The nose of a small floating robot is a flap on three hinges that share one 6 mm rod, and this is the hull's half of a hinge. Measured from the rod's axis, the deck lies 11 mm below and begins 2 mm aft, with M5 threaded anchors flush in it at 22 and 48 mm aft. The flap's half has a blade 8 mm thick that turns on the rod and must be stopped at both ends of its travel by a face 10 mm aft of the axis. If the robot runs into a bank at peak thrust, one hinge may take 78 N along the hull; it lives in sun, water and mud, and 150 are wanted a year.

At 150 a year a mould does not pay, and the load is small, so the fork is printed in ASA, which stands sunlight. It is printed on its sole at 50% infill, with support under the overhanging knuckles.

The piece is 20 mm wide. A slot of 8.6 mm takes the blade with 0.3 mm a side and leaves two cheeks of 5.7 mm. The rod runs in a 6.4 mm bore and bears on 2 x 5.7 x 6 = 68 mm² of them, so 78 N gives 1.1 MPa.

The slot ends in a flat root 10 mm behind the axis. That is the stop for the blade, so no separate piece is needed.

The leaf runs back 65 mm and slopes down to 4 mm. Its two screws sit in 10.5 mm counterbores, 6 mm above the deck, so that an M5 x 16 reaches 10 mm into each anchor.

The part in build123d (millimetres):

```python
"""Hinge fork."""

from build123d import *

CLEAR = {2.9: 3.2, 3.5: 4, 4: 4.5, 4.2: 4.5, 5: 5.5, 6: 6.6}  # clearance holes by screw size
HINGE_H = 11
LEAF_B, BLADE_B, KNUCKLE_R, FORK_ROOT = 20, 8, 9, 10
FORK_L = 65
LEAF_TIP = 4
FORK_SCREWS = (22, 48)
LEAF_SEAT = 6
LEAF_SINK_D = 10.5
ROD_BORE = 6.4


def block(xs, ys, zs, mode=Mode.ADD):
    with Locations((xs[0], ys[0], zs[0])):
        Box(xs[1] - xs[0], ys[1] - ys[0], zs[1] - zs[0], align=Align.MIN, mode=mode)


def wide(size):
    return -size / 2, size / 2


def posts(points, d, z0, z1, mode=Mode.ADD, plane=Plane.XY):
    with Locations(*[plane.location * Pos(x, y, (z0 + z1) / 2) for x, y in points]):
        Cylinder(d / 2, z1 - z0, mode=mode)


def holes(points, d, z0, z1, plane=Plane.XY):
    posts(points, d, z0, z1, Mode.SUBTRACT, plane)


def outline(points, radius=0, plane=Plane.XY):
    with BuildSketch(plane) as sketch:
        with BuildLine():
            Polyline(*points, close=True)
        make_face()
        if radius:
            fillet(sketch.vertices(), radius)
    return sketch.sketch


def side_profile(points, width, y=0):
    """Extrudes a profile of (x, z) evenly about y."""
    extrude(outline(points, plane=Plane.XZ.offset(-y)), width / 2, both=True)


CENTRE = [(0, 0)]


def leaf_holes(xs):
    """Sunk for screws that go from above into the deck's anchors."""
    holes([(x, 0) for x in xs], CLEAR[5], -HINGE_H, 0)
    holes([(x, 0) for x in xs], LEAF_SINK_D, LEAF_SEAT - HINGE_H, KNUCKLE_R)


with BuildPart() as fork:
    side_profile([(1, -HINGE_H), (FORK_L, -HINGE_H), (FORK_L, LEAF_TIP - HINGE_H), (16, KNUCKLE_R), (0, KNUCKLE_R)], LEAF_B)
    posts(CENTRE, 2 * KNUCKLE_R, *wide(LEAF_B), plane=Plane.XZ)
    block(wide(2 * FORK_ROOT), wide(BLADE_B + 0.6), wide(2 * HINGE_H), Mode.SUBTRACT)
    holes(CENTRE, ROD_BORE, *wide(LEAF_B), Plane.XZ)
    leaf_holes(FORK_SCREWS)

result = fork.part
```
